A relay socket's shell carries it on a cabinet rail and closes one side. Points are x/z in mm from the rail's centre and back; y runs from the socket's middle.

- Rail 35×7.5×1: on by hand, off by screwdriver; wire pull puts 70 N on a lip.
- Contents: y ±6.3. Width: at most 16, neighbours touching.
- Cover with 2 mm plastic pegs at 22.5/60, 29.7/39.4, −14.5/60, −21.7/39.4, −28.9/18.8, 26.5/10, 13/34, 22.5/73; another plugs in at −19.9/6.9.
- Lever: 10.2 wide hub, turning 14° about −15/71 under 47 N; the cover can steady its pivot.
- Clamp screws, leaning 10° outward, 3 mm blade: −20.8/64.7, −28/44.1, −35.2/23.5 (y ±3.75); 28.8/64.7, 36/44.1 (y −3.75). Wires, 2.8×2.4, enter 11.9 below.
- Jumper strips, 0.8 thick, rising outward 15°: −19.6/44.9, −26.8/24.3, 27.6/44.9, 34.8/24.3. They run through the side walls into the neighbours; at each end of a row the fitter shuts the slots with a separating plate.
- Relay 29×12.7 from x −11.7, z 70.6; 3 mm lamp at 24.4/84.7 (y −3.75).
- 250 V, 55 °C, IP20, V-0; 300,000 a year.

The rail needs a spring and the contents need a thin shell. One injection moulding in PA6 V0 gives both.

A fixed hook takes one lip of the rail. A loop on slender legs carries the other catch, whose 45° ramp stands 0.4 mm in the rail's way and so presses it tight. The catch clears the lip after 1.1 mm and meets a lobe at about 1.5 mm. Strain is an estimated 3%, to be tested, so the polyamide is conditioned with moisture.

The lever's post is 2.4 mm thick and its tip enters the cover. Held at one end, its root would see 47 N × 5.2 mm / 1.36 mm³ = 180 MPa, too much for polyamide.

The cover's pegs are heat-staked in recesses of the 0.7 mm side wall, so neighbouring sockets can touch.

The mould opens across the width. Draft is 0.5°, but the rail's seats have none and bear evenly. Wire entries open towards the cover and need no slide. The screw holes stand upright, so one slide draws all eight.

The part in CadQuery (millimetres):

```python
"""Housing."""

import math

import cadquery as cq

WIDTH, WALL, SEAM, DRAFT = 14, 0.7, 0.15, 0.5
ROW = 3.75  # relay pins and terminals stand in two rows 7.5 apart
FACE = WIDTH / 2
INSIDE = FACE - WALL
LAYER = 2 * (INSIDE - ROW)
MIDDLE = INSIDE - LAYER  # half the partition
RIB = 0.9
PLAY = 0.1
LAND = 1  # what each moulding reaches into the layer that it shuts
RAIL_W = 35
RAIL_H = 7.5
RAIL_T = 1
RAIL_EDGE, RECESS, PRELOAD = RAIL_W / 2, 35.2, 0.4
SOLE, LIP, LEG_X = 4.5, RAIL_H - 1.1, RECESS - RAIL_EDGE
HOOK = [(-18, SOLE), (-16, SOLE), (-15.2, 5.6), (-15.2, 6), (-15.8, LIP), (-18, LIP)]
HOOK_POST, HOOK_PEG = [(-21.8, 4.9), (-18, 4.9), (-18, 8.8, 0.5), (-21.8, 8.8, 1.5)], (-19.9, 6.9)  # ties the hook to both walls
LOOP = [(14, 14.3), (14, 14), (15.2, 14, 0.7), (LEG_X, RAIL_H), (LEG_X, LIP), (16.4, LIP), (16.4, 5.7), (18.9, 1.6, 1), (24, 1.5), (36, 1, 10),
        (40.9, 2.1, 1.2), (40.9, 5.4, 0.8), (39, 5.8), (35.45, 8.4),
        (35.9, 14, 0.7), (36.8, 14), (36.8, 14.3), (34, 14.3), (34, 14), (35.1, 14, 0.8), (34.6, 8.4, 5), (36.7, 1.9, 0.6), (24, 2.4),
        (19.7, 2.5, 1), (18.6, 4.3, 1), (18.6, 8), (16.9, 14, 0.9), (18.6, 14), (18.6, 14.3)]
RAMP_X = RAIL_EDGE - PRELOAD - (RAIL_H - RAIL_T - LIP)
RAIL_SEATS = [[(-17.9, 6), (-15.8, 6), (-15.8, LIP), (-RAIL_EDGE, LIP), (-RAIL_EDGE, RAIL_H), (-16, RAIL_H), (-16, 7.9), (-17.9, 7.9)],
              [(13.8, RAIL_H), (15, RAIL_H), (15, 7.9), (13.8, 7.9)],
              [(16.4, 5.7), (18.1, 5.7), (18.1, 7.1), (LEG_X, 7.1), (RAMP_X, LIP), (16.4, LIP)]]
RELEASE = [(35.5, 8.6), (37.4, 2.7, 0.5), (39.7, 3.3, 0.4), (39.7, 4.3), (39.3, 4.7), (39.3, 8.6)]
CENTRE, TIER_X, TIER_Z, STEP_X, STEP_Z, TILT = 4, 24.8, 64.7, 7.2, 20.6, 10
LOAD, INPUT = -1, 1
FRONT, KNEE, SCREW_HOLE = 5.5, -6.4, 3.5
TIER = [(-2.3, 0), (4.4, 0, 0.4), (FRONT, KNEE)]
ENTRY = [(4, -8.4), (6, -7.3), (6, -13.7), (4, -13.3)]
JUMPER_AT = (-1.2, 0, -19.8)
JUMPER_SLOPE = 15
MOUTH = [(4, 2.5), (2.8, 1.4), (0.4, 1.4), (0, 0.7), (0, -0.7), (0.5, -1.9), (2.4, -1.9), (2.8, -2.35), (3.4, -2.35), (4, -1.9)]
SLOT = [(1, 0.5), (-5, 0.5), (-5, -0.5), (1, -0.5)]
SLOT_FIELD, FIELD_DEPTH = [(1, 1.4), (-6.4, 1.4), (-6.4, -1.9), (1, -1.9)], 0.6
BAY_X, BAY_LENGTH, BAY_WIDTH, BAY_Z, BAY_WALL = -11.7, 29.2, 12.9, 70.6, 0.9
BAY_LEFT, BAY_RIGHT, BAY_UNDER = BAY_X - BAY_WALL, BAY_X + BAY_LENGTH + BAY_WALL, BAY_Z - BAY_WALL
PITCH = 5
X_COM = BAY_X + 1.7 + PITCH
TOWER, TOWER_KNEE, SKY = 24.2, 72, 90
LED_AT = (24.4, -ROW, 84.7)
LED_D = 3
THREAD = 3
SCREW_LENGTH = 5.7
HEAD_H = 1.5
TONGUE_TOP = -9.7
OPENING = 2.8
YOKE_L = 5
YOKE_T = 0.8
YOKE_R = 0.4
BAR_T = 0.8
BAR_W = 2.4
POCKET, JAW = YOKE_L / 2 + 0.15, 1.2
LEG = POCKET + RIB + PLAY + BAR_W / 2
CHAMBER_Z, CHAMBER_WALL, COMB_W, COMB_Z = 59.5, 1, 2.4, BAY_UNDER - 0.5
PIVOT = (-15, 71)
SWING = 14
POST_D = 2.4
HUB_W = 10.2
STOP = [(-4, 12.4), (-4, 6), (-1.4, 6), (-0.8, 9.4), (-0.8, 12.4)]
CHEEK, CHEEK_T = [(-17.7, 65), (-12.65, 65), (-12.65, 85.2), (-17.6, 84.3), (-19.45, 83), (-19.45, TOWER_KNEE)], 0.9
PEG_D = 2
PEG_HOLE = 2.2
BOSS_D = 4.2
STAKE_D = 2.8
CLAMP_PEG = (-5.4, -5.7)
BOARD_Y = 3.9
BOARD_T = 0.8


def station(side, k):
    return cq.Location((CENTRE + side * (TIER_X + k * STEP_X), 0, TIER_Z - k * STEP_Z), (0, 0, 1), 180 if side == LOAD else 0)


def tier(side, k):
    return station(side, k) * cq.Location((0, 0, 0), (0, 1, 0), TILT)


def jumper(side, k):
    return station(side, k) * cq.Location(JUMPER_AT, (0, 1, 0), -JUMPER_SLOPE)


def on(place, points):
    """A profile given about a place, as it lies in the side view."""
    return [((p := (place * cq.Location((u, 0, w))).toTuple()[0])[0], p[2], *r) for u, w, *r in points]


LOAD_TIERS, INPUT_TIERS = [(LOAD, k) for k in range(3)], [(INPUT, k) for k in range(2)]
TIERS, JUMPERS = LOAD_TIERS + INPUT_TIERS, LOAD_TIERS[:2] + INPUT_TIERS
TERMINALS = [(x, y, z) for y, tiers in ((-ROW, LOAD_TIERS), (ROW, LOAD_TIERS), (-ROW, INPUT_TIERS))
             for t in tiers for x, z in on(tier(*t), [(0, 0)])]
CLAMP_PEGS = [on(tier(*t), [CLAMP_PEG])[0] for t in INPUT_TIERS + LOAD_TIERS]
PEGS, BOARD_PEGS = [*CLAMP_PEGS[1:], (26.5, 10)], [CLAMP_PEGS[0], (13, 34), (22.5, 73)]
STAKES = PEGS + BOARD_PEGS
LAMP = cq.Location(LED_AT, (0, 1, 0), TILT)
LEVER_OPEN = cq.Location((PIVOT[0], 0, PIVOT[1]), (0, 1, 0), -SWING)


def shape(points, y):
    """The closed wire of a side profile at y, rounded where a point has a radius."""
    corners = [cq.Vector(p[0], y, p[1]) for p in points]
    starts, ends, arcs = [], [], []
    for p, before, corner, after in zip(points, corners[-1:] + corners[:-1], corners, corners[1:] + corners[:1]):
        start = end = corner
        arc = None
        if len(p) == 3:
            r = p[2]
            a, b = (before - corner).normalized(), (after - corner).normalized()
            half = a.getAngle(b) / 2
            start, end = corner + a * (r / math.tan(half)), corner + b * (r / math.tan(half))
            arc = cq.Edge.makeThreePointArc(start, corner + (a + b).normalized() * (r / math.sin(half) - r), end)
        starts.append(start)
        ends.append(end)
        arcs.append(arc)
    edges = []
    for arc, end, following in zip(arcs, ends, starts[1:] + starts[:1]):
        if arc:
            edges.append(arc)
        edges.append(cq.Edge.makeLine(end, following))
    return cq.Wire.assembleEdges(edges)


def box(x0, z0, x1, z1):
    return [(x0, z0), (x1, z0), (x1, z1), (x0, z1)]


def shifted(points, by):
    """The profile moved to its left, which is inward for one that runs anticlockwise."""
    corners, out = [cq.Vector(p[0], p[1], 0) for p in points], []
    ways = [(b - a).normalized() for a, b in zip(corners, corners[1:] + corners[:1])]
    ways = [ways[-1], *ways]
    for p, corner, a, b in zip(points, corners, ways, ways[1:]):
        q = corner + cq.Vector(-(a + b).y, (a + b).x, 0) * (by / (1 + a.dot(b)))
        r = p[2] - by * (1 if a.cross(b).z > 0 else -1) if len(p) == 3 else 0
        out.append((q.x, q.y, r) if r > 0.25 else (q.x, q.y))
    return out


def lean(y0, y1):
    """How far the mould's draft brings a face in from y0 to y1."""
    return abs(y1 - y0) * math.tan(math.radians(DRAFT))


def drafted(points, y0, y1):
    """A side profile extruded from y0 to y1, narrowing by the mould's draft."""
    area = sum(a[0] * b[1] - b[0] * a[1] for a, b in zip(points, points[1:] + points[:1]))
    far = shifted(points, math.copysign(lean(y0, y1), area))
    return cq.Solid.makeLoft([shape(points, y0), shape(far, y1)], True)


def prism(points, y0, y1):
    """A side profile extruded straight from y0 to y1."""
    return cq.Solid.extrudeLinear(shape(points, y0), [], cq.Vector(0, y1 - y0, 0))


def together(solids):
    return cq.Compound.makeCompound(list(solids))


EDGE = BAR_W / 2
YOKE_FLOOR = TONGUE_TOP - BAR_T - OPENING
TAIL_X = YOKE_L / 2 + YOKE_R + YOKE_T / 2


def flank(side):
    """The two upper tiers with their jumper mouths, from the tower down."""
    return [p for k in range(2) for p in on(tier(side, k), TIER + [(FRONT, -15.2)]) + on(jumper(side, k), MOUTH)]


OUTLINE = [(-RAIL_EDGE, SOLE), (-RAIL_EDGE, RAIL_H), (15.8, RAIL_H, 0.5), (13.2, 14, 0.5), (20.1, 14, 1), (20.1, SOLE, 1.8), (33, SOLE, 1.6), (33, 14, 0.8),
           (36.8, 14), (40.3, 14.8, 0.4), (40.3, 23.75), *flank(INPUT)[-2::-1], (CENTRE + TOWER, TOWER_KNEE), (CENTRE + TOWER, 84, 0.4), (17, 86),
           (17, BAY_Z), (-10.4, BAY_Z), (-10.4, 86.1, 0.4), (-18, 84.7), (-19.2, 83.5), (CENTRE - TOWER, 83.5), (CENTRE - TOWER, TOWER_KNEE),
           *flank(LOAD), *on(tier(LOAD, 2), TIER + [(FRONT, -14)]), (-39.6, 6.9, 0.6), (-39.6, 5.5, 0.6), (-35, SOLE)]


def laps():
    """Where the cover lies over the rim: wire faces, jumper mouths and sole."""
    zones = [on(tier(*t), [(7, -15.5), (7, KNEE - 0.2), (3, KNEE - 0.2)]) + on(jumper(*t), [(-2, 2), (-2, -4), (4.4, -4), (4.4, 0)]) for t in JUMPERS]
    return [z[::side] for z, (side, _) in zip(zones, JUMPERS)] + [on(tier(LOAD, 2), box(7, -13.9, 3, KNEE - 0.2)), box(-34.5, 4, -24.4, 6)]


def bay_opening():
    """The rim is left out round the bay and under the lever's head."""
    left, right = CENTRE - TOWER + WALL, BAY_RIGHT + SEAM
    return [(left, TOWER_KNEE + 1), (BAY_LEFT, BAY_UNDER - 1), (right, BAY_UNDER - 1), (right, SKY), (left, SKY)]


def at_jumpers(points):
    return [on(jumper(*t), points) for t in JUMPERS]


def at_tiers(tiers, *profiles):
    return [on(tier(*t), points) for t in tiers for points in profiles]


def slot_backs():
    """The wall is doubled behind the sunk field of each jumper slot."""
    fields = together(prism(p, INSIDE, INSIDE - FIELD_DEPTH) for p in at_jumpers(shifted(SLOT_FIELD, -WALL)))
    return prism(shifted(OUTLINE, WALL / 2), INSIDE, INSIDE - FIELD_DEPTH).intersect(fields)


SILL = FRONT - WALL - SEAM


def pockets(tiers):
    """Round each clamp: two jaws that hold the screw's head 2.5 under the tier, back wall and floor, and the entry's sill."""
    back, head, floor, under = POCKET + JAW, TONGUE_TOP + SCREW_LENGTH - PLAY, YOKE_FLOOR - YOKE_T, TONGUE_TOP - BAR_T - 0.05
    neck, roof, tail = THREAD / 2 + SEAM, TONGUE_TOP + PLAY, TAIL_X + YOKE_T / 2 + SEAM
    crown = head + HEAD_H + 0.3
    collar = [(back, -2.7), (3, crown + 0.9), (neck, crown + 0.9), (neck, crown), (POCKET, crown), (POCKET, head), (neck, head), (neck, head - 0.9), (POCKET, head - 0.9)]
    walls = [collar + [(POCKET, roof - RIB), (3.4, roof - RIB), (SILL, -8.05), (SILL, KNEE - 0.2), (back, KNEE - 0.2)],
             [(-u, w) for u, w in collar + [(POCKET, roof), (LEG + EDGE, roof), (LEG + EDGE, roof + RIB), (back, roof + RIB)]],
             [(-POCKET, under), (-POCKET - RIB, under), (-POCKET - RIB, floor - RIB), (2.4, floor - RIB), (2.4, floor), (-POCKET, floor)],
             box(tail, -14.8, SILL, YOKE_FLOOR)]
    return at_tiers(tiers, *walls)


def funnels():
    """A ramp on the far wall leads each wire into its yoke."""
    ramp = (
        cq.Workplane("XY", origin=(0, 0, YOKE_FLOOR - YOKE_T))
        .polyline([(u, v - INSIDE) for u, v in ((POCKET, 0), (SILL, 0), (3, LAND), (POCKET, LAND))])
        .close()
        .extrude(7)
        .val()
    )
    return [ramp.moved(tier(*t)) for t in LOAD_TIERS]


BETWEEN = [X_COM - PITCH / 2, X_COM + PITCH / 2]


def combs(z0, z1):
    """Two ribs astride the edge of each far chamber wall lengthen the way round it."""
    return [box(x + side * (CHAMBER_WALL / 2 + PLAY), z0, x + side * COMB_W / 2, z1) for x in BETWEEN for side in (-1, 1)]


def boss(at, y0, y1, outside):
    return cq.Solid.makeCone(outside / 2, outside / 2 - lean(y0, y1), abs(y1 - y0), cq.Vector(at[0], y0, at[1]), cq.Vector(0, y1 - y0, 0))


def peg(at, y0, y1, d, point):
    """With a pointed end that finds its hole."""
    return cq.Workplane(obj=boss(at, y0, y1, d)).edges("<Y").chamfer(point)


def cheek():
    """With its ledge; it grows out of the housing's rim."""
    pad = on(cq.Location((-0.2, 0, 0)), CHEEK)
    end = HUB_W / 2 - 1.2
    ledge = drafted(pad, INSIDE, end).intersect(drafted(on(LEVER_OPEN, STOP), INSIDE, end))
    return [drafted(pad, INSIDE, INSIDE - CHEEK_T), ledge]


def screw_hole(at, depth):
    """Upright, and open above the leaning tier."""
    x, y, z = at
    return cq.Solid.makeCylinder(SCREW_HOLE / 2, 2 * depth, cq.Vector(x, y, z - depth))


housing = (
    cq.Workplane(obj=drafted(OUTLINE, -FACE, FACE))
    .union(drafted(HOOK, -FACE, FACE))
    .union(drafted(LOOP, -FACE, FACE))
    .cut(drafted(shifted(OUTLINE, WALL), -FACE, INSIDE))
    .cut(drafted(bay_opening(), -FACE, INSIDE))
    .cut(drafted(RELEASE, -FACE, INSIDE))  # pocket for the screwdriver
    .union(together(prism(seat, -FACE, FACE) for seat in RAIL_SEATS))
    .cut(together(prism(shifted(zone, -0.1), -INSIDE, -INSIDE - 2 * WALL) for zone in laps()))
    .cut(together(prism(p, FIELD_DEPTH - INSIDE, FIELD_DEPTH - INSIDE - 2 * WALL) for p in at_jumpers(shifted(SLOT_FIELD, -WALL - PLAY))))
    .union(slot_backs())
)

# wire entries, for gauge A3 of IEC 60947-1
housing = housing.cut(together(drafted(on(tier(side, k), ENTRY), -FACE, INSIDE if side == LOAD else -MIDDLE) for side, k in TIERS))
housing = (
    housing
    .cut(together(drafted(p, -FACE, FACE) for p in at_jumpers(shifted(SLOT, -0.12))))
    .cut(together(prism(p, FACE, FACE - FIELD_DEPTH) for p in at_jumpers(SLOT_FIELD)))
    # the lips guide the relay
    .cut(prism(box(BAY_X, BAY_Z, BAY_X + BAY_LENGTH, SKY), BAY_WIDTH / 2, BAY_WIDTH / 2 - 1))
)

# the lamp slides into a notch
wide = (LED_D + 0.3) / 2
narrow = wide - ROW / math.tan(math.radians(89))
notch = cq.Workplane("XY").polyline([(-wide, -ROW), (wide, -ROW), (narrow, 0), (-narrow, 0)]).close().extrude(1, both=True)
lamp = cq.Workplane("XY").circle(LED_D / 2 + 0.1).extrude(1, both=True).union(notch)
housing = housing.cut(lamp.val().moved(LAMP))

# bosses, the hook's post, the lever's cheek and post, the far yokes' guides, a comb astride the far chambers' walls
housing = (
    housing
    .union(together(boss(at, INSIDE, BOARD_Y + BOARD_T if at in BOARD_PEGS else INSIDE - LAND, BOSS_D) for at in STAKES))
    .union(drafted(HOOK_POST, INSIDE, -INSIDE))
)
for part in cheek():
    housing = housing.union(part)
housing = (
    housing
    .union(boss(PIVOT, INSIDE, HUB_W / 2 + PLAY, BOSS_D))
    .union(peg(PIVOT, INSIDE, PLAY - INSIDE, POST_D, 0.3))
    .cut(boss(PIVOT, FACE, HUB_W / 2 + 1, PEG_D))
    .union(together(drafted(p, INSIDE, INSIDE - LAND) for p in pockets(LOAD_TIERS)))
    .union(together(funnels()))
)
for points in ([(3.2, -0.5), (4.1, -0.5), (5.2, KNEE), (5.2, -7.7), (SILL, -8.05), (3.2, -8.9)], box(4, -15.6, 5, -13.4),
               box(1.6, -1.5, 3.3, -0.5), [(-3.8, -2.8), (-3.8, -1.1), (-2.2, -0.5), (-1.6, -0.5), (-1.6, -1.5)]):
    housing = housing.union(together(drafted(p, INSIDE, INSIDE - LAND) for p in at_tiers(LOAD_TIERS, points)))
housing = (
    housing
    .union(together(prism(p, INSIDE, INSIDE - LAND) for p in combs(CHAMBER_Z, COMB_Z - PLAY)))
    .cut(together(boss(at, FACE, INSIDE, STAKE_D + PLAY) for at in STAKES))
    .cut(together(boss(at, -INSIDE, INSIDE, PEG_HOLE) for at in [*STAKES, HOOK_PEG]))
    # upright in the leaning tiers, so that one slide draws them all
    .cut(together(screw_hole(at, 1.2) for at in TERMINALS))
)

result = housing
```
